Between the hull and the right rear arm of a folding quadcopter sits a joint piece: it twists 177° on the hull about a level axis, and the arm swings 57° on it about an upright one. Measure from the twist axis at the hull's face. The twist pin is 3.95 mm thick with a 6.4 × 1 mm head; a hexagonal cam, 9 mm across flats, faces the hull, one corner 1.5° behind upright. A sprung cam in the hull presses on it with 75 N, and at either stop their flanks turn the piece toward that stop. The swing axis lies 11.7 mm outboard. The arm's 12.8 mm root fills heights from -10 to +8.9 mm. After it, a spring, two such cams and a 3.95 mm shoulder screw with an M3 end enter from below; the lower cam has a corner along the open arm, 33° behind abeam. A 5 mm slot in the hull's face, on a 9 mm radius, runs under the axis from 7° above level behind to 7° above level in front. Three 1.4 mm leads pass through it. The open arm stops with a heel, 6.4 mm inboard of the swing axis and 5.8 to 7.8 mm ahead of it; the folded arm stops with its side, also 6.4 mm inboard and up to 9.5 mm behind, above a lead window that ends at +2.6 mm. Thrust is 6.5 N, 99 mm outboard and 57 mm behind. Yearly need: 20,000.

Thrust twists this piece with 6.5 × 57 = 0.37 N·m, always toward open, so a solid stop must take it. An oval peg, 4.6 mm wide, runs in the hull's slot and meets its end. Thrust puts about 41 N on it. The sprung cam's flank rises 0.029 mm a degree, or 1.66 mm a radian, and adds up to 75 × 1.66 = 0.12 N·m, or 14 N: 55 N in all. The peg is hollow: its 2.2 × 5.3 mm bore passes the three leads side by side, and a bell mouth toward the arm spares their insulation.

PA6-GF30, moulded with one slide, gives the fork, peg and pockets in one shot. The plate behind the fork is hollowed to a 2 mm skin with a 1.6 mm rim, which avoids a thick section there. The upper lug stays solid round its insert, up to 5 mm thick, and would sink or hold voids if it were fed through the thin plate: the mould's gate must sit at this lug.

The fork's lower lug has a hexagonal hole right through it. The arm can go in empty, and the spring and cams follow from below. The upper lug has a blind hole for an M3 insert, into which the shoulder screw draws them home. Two pads on the plate stop the arm at both ends of its swing. The twist pin's head is sunk flush, as the arm's root turns close in front of it.

The model, in FreeCAD:

```python
"""Knuckle right. z points outward along the twist axis, from the hull's middle, 33.3 mm inboard of its face; x points to the tail and y down.
The left one is built first, with y up, and then mirrored."""

import math
import FreeCAD as App
import Part
from FreeCAD import Vector

THIN = 1.3  # arms, tray and small shells
DRAFT = 1.0
BORE_DRAFT = 0.6  # ribs, bosses and pockets
PLAY = 0.1
PIN_HEAD_D = 6.4
PIN_HEAD_H = 1
STEEL_BORE = 4
INSERT_D, INSERT_L = 4, 3  # heat-set insert M3
CAM_AF, CAM_H = 9, 2
RAMP = 0.029  # mm of lift a degree: helical flanks of 26 degrees at the middle of a hinge cam's teeth
HINGE_CAM = dict(teeth=[(15, 2.6, 4.3), (195, 2.6, 4.3)], crest=3, flank=65)  # fold and swing
TWIST_CAM = dict(teeth=[(0, 3.4, 4.35), (180, 2.2, 3.15)], crest=52, flank=45)  # two tracks, which repeat only after a whole turn
TWIST_RANGE = 177
TWIST_CREST, SWING_CREST = TWIST_RANGE / 2, 30  # from the open stop; the swing's two hexagons are in line when it is open
SWING_LIFT = RAMP * (SWING_CREST - HINGE_CAM["crest"])
SWING_PAIR = 2 * (CAM_H + RAMP * HINGE_CAM["flank"]) - SWING_LIFT
SWING_FLOOR = 2.4
SWING_SPRING_L = 11.7
SWING_GRIP = SWING_FLOOR + SWING_SPRING_L + SWING_PAIR + PLAY
BARREL_D = 12.8
REAR_PIVOT, REAR_ANGLE, REAR_L = (45, 65), 33, 104.5
REAR_CAM_Z = 18.8
REAR_ROOT_Z = REAR_CAM_Z + SWING_GRIP - PLAY
REAR_BOTTOM = [(0, 21), (13, 21), (89, 17), (REAR_L, 17)]
REAR_WINDOW_Z = (28, 33.6)
HEEL = (6.4, 5.8, 7.8)  # the rear arm's open stop: its face toward the knuckle, and its two edges beside the pin
TWIST_Z = 31
KNUCKLE_X, KNUCKLE_W, KNUCKLE_Z = (33.4, 38.3), 24, (17.8, 45)
FORK_Z = (REAR_CAM_Z + CAM_H, REAR_ROOT_Z)
PEG_R, PEG_SPAN, PEG_D, PEG_BORE, PEG_L = 9, 20, 4.6, 2.2, 2.9  # oval stop peg; the motor leads lie side by side in its 2.2 x 5.3 bore
FAR = 150


def lean(height, draft=DRAFT):
    return abs(height) * math.tan(math.radians(draft))


def polar(radius, angle, at=(0, 0)):
    return at[0] + radius * math.cos(math.radians(angle)), at[1] + radius * math.sin(math.radians(angle))


def whole(half):
    """A closed outline from its half at +x, which runs toward +y."""
    return half + [(-x, y) for x, y in reversed(half)]


def hexagon(across_flats, turn=0):
    return [polar(across_flats / math.sqrt(3), turn + 60 * k) for k in range(6)]


def inset(outline, by):
    """The counterclockwise outline with each side moved inward."""
    ring = [Vector(x, y, 0) for x, y in outline]
    normals = [Vector(0, 0, 1).cross(b - a).normalize() for a, b in zip(ring, ring[1:] + ring[:1])]
    moved = [p + (m + n) * (by / (1 + m.dot(n))) for p, m, n in zip(ring, normals[-1:] + normals, normals)]
    return [(p.x, p.y) for p in moved]


def polygon_face(corners):
    return Part.Face(Part.makePolygon(corners + corners[:1]))


def prism(outline, z0, z1, draft=DRAFT):
    """The outline at z0, narrowing toward z1; a negative draft widens it."""
    low = [Vector(x, y, z0) for x, y in outline]
    high = [Vector(x, y, z1) for x, y in inset(outline, lean(z1 - z0, draft))]
    sides = [[a, b, c, d] for a, b, c, d in zip(low, low[1:] + low[:1], high[1:] + high[:1], high)]
    return Part.makeSolid(Part.makeShell([polygon_face(corners) for corners in [low, high] + sides]))


def post(d, z0, z1, draft, at=(0, 0)):
    """A round post of diameter d at z0, narrowing toward z1; a negative draft widens it."""
    base = Vector(at[0], at[1], z0)
    if draft:
        return Part.makeCone(d / 2, d / 2 - lean(z1 - z0, draft), z1 - z0, base)
    return Part.makeCylinder(d / 2, z1 - z0, base)


def block(x0, x1, y0, y1, z0, z1):
    return Part.makeBox(x1 - x0, y1 - y0, z1 - z0, Vector(x0, y0, z0))


def across_y(outline, y0=-FAR, y1=FAR):
    """An outline in (x, z), drawn out from y0 to y1."""
    return polygon_face([Vector(x, y0, z) for x, z in outline]).extrude(Vector(0, y1 - y0, 0))


def cam_pocket(floor_z, mouth_z, turn=0):
    return prism(hexagon(CAM_AF + PLAY, turn), floor_z, mouth_z, -BORE_DRAFT)


def cam_turn(cam, crest):
    """The angle between the hexagons of a fixed and a sliding cam whose crests meet after a turn of crest."""
    return crest - 2 * cam["teeth"][0][0]


# local x, y and z lie along y, z and x
TWIST_FRAME = App.Placement(Vector(0, REAR_PIVOT[1], TWIST_Z), App.Rotation(Vector(1, 1, 1), 120))
TWIST_HEAD_X = KNUCKLE_X[1] - PIN_HEAD_H
TWIST_CAM_X = TWIST_HEAD_X - THIN
PEG_ANGLE = (TWIST_RANGE - 180) / 2
PEG_AT = polar(PEG_R * math.cos(math.radians(PEG_SPAN / 2)), PEG_ANGLE)


def peg(*levels):
    """An oval round the peg's middle, through levels of (z, width)."""
    start, end = (polar(PEG_R, PEG_ANGLE + side * PEG_SPAN / 2) for side in (-1, 1))
    ovals = []
    for z, width in levels:
        a, b, c = (Vector(*polar(width / 2, PEG_ANGLE + turn, start), z) for turn in (180, 270, 360))
        d, e, f = (Vector(*polar(width / 2, PEG_ANGLE + turn, end), z) for turn in (0, 90, 180))
        edges = [Part.Arc(a, b, c), Part.LineSegment(c, d), Part.Arc(d, e, f), Part.LineSegment(f, a)]
        ovals.append(Part.Wire([edge.toShape() for edge in edges]))
    return Part.makeLoft(ovals, True, True)


def knuckle_plate():
    w, low, high, c = KNUCKLE_W / 2, KNUCKLE_Z[0] - TWIST_Z, KNUCKLE_Z[1] - TWIST_Z, 1
    return whole([(w - c, low), (w, low + c), (w, high - c), (w - c, high)])


def swing_holes():
    """The hexagon through the lower lug, which spring and cams go in by, and the insert's blind hole in the upper one; drawn for the left side with x outward from the hull's middle, y to the tail and z up."""
    turn = REAR_ANGLE + cam_turn(HINGE_CAM, SWING_CREST)
    pocket = cam_pocket(FORK_Z[0] + 0.5, KNUCKLE_Z[0] - 1, turn).translated(Vector(*REAR_PIVOT, 0))
    return [pocket, post(INSERT_D, FORK_Z[1] - 0.5, FORK_Z[1] + INSERT_L + 0.7, 0, REAR_PIVOT)]


def make_knuckle_left():
    (x0, x1), (px, py), (low, high) = KNUCKLE_X, REAR_PIVOT, KNUCKLE_Z
    side_view = [[(x1 - 1, FORK_Z[1]), (px + 7, FORK_Z[1] + 0.14), (px + 7, high - 4), (px + 4.2, high - 1.7), (px + 2.9, high - 0.7), (x1 - 1, high - 0.1)],
                 [(x1 - 1, FORK_Z[0]), (px + 7, FORK_Z[0] - 0.14), (px + 7, low + 0.5), (x1 - 1, low + 0.1)]]
    plans = [[(x1 - 1, py - 10.8), (px + 1.5, py - 9.8), (px + 4.2, py - 6), (px + 4.2, py + 7), (px + 2, py + 9.8), (x1 - 1, py + 10.4)],
             [(x1 - 1, py - 10.4), (px + 3.2, py - 6.8), (px + 6.7, py - 2.8), (px + 6.7, py + 2.8), (px + 3.2, py + 7), (x1 - 1, py + 10.4)]]
    lugs = [across_y(side).common(prism(plan, 0, 60, 0)) for side, plan in zip(side_view, plans)]

    def pad(reach, z0, y0, y1):
        z1 = FORK_Z[1] + 0.5
        face = [(px - reach + lean(z - REAR_BOTTOM[0][1]), z) for z in (z0, z1)]
        return across_y([(x1 - 1, z0), *face, (x1 - 1, z1)], py + y0, py + y1)

    stops = [pad(HEEL[0], FORK_Z[0] - 0.5, -HEEL[2] - 0.6, 0.4 - HEEL[1]), pad(BARREL_D / 2, REAR_WINDOW_Z[1] + 1, 5, 9.4)]  # for the heel, and for the folded arm's side above its lead window
    local = TWIST_FRAME.inverse().toMatrix()

    knuckle = prism(knuckle_plate(), x0, x1).cut(prism(inset(knuckle_plate(), 1.6), x0, x1 - 2))
    knuckle = knuckle.multiFuse([
        post(BARREL_D, x0, x1 - 1, -DRAFT),
        peg((x0 - PEG_L, PEG_D), (x0, PEG_D)),
        block(4.5, KNUCKLE_W / 2 - 0.5, PEG_AT[1] - 4.2, PEG_AT[1] + 4.2, x0, x1 - 1),
        *[solid.transformed(local) for solid in lugs + stops],
    ]).removeSplitter()
    holes = [
        cam_pocket(TWIST_CAM_X, x0 - 1, cam_turn(TWIST_CAM, TWIST_CREST)),
        post(STEEL_BORE, x0, x1, 0),
        post(PIN_HEAD_D + 0.4, TWIST_HEAD_X, x1 + 0.1, -DRAFT),
        peg((x0 - PEG_L, PEG_BORE), (x1 - 1.6, PEG_BORE + 0.15), (x1 + 0.1, PEG_BORE + 1.2)),  # bell mouth toward the arm
        *[hole.transformed(local) for hole in swing_holes()],
    ]
    for hole in holes:
        knuckle = knuckle.cut(hole)
    return knuckle.removeSplitter()


left = make_knuckle_left()

result = left.mirror(Vector(0, 0, 0), Vector(0, 1, 0))
Part.show(result)
```
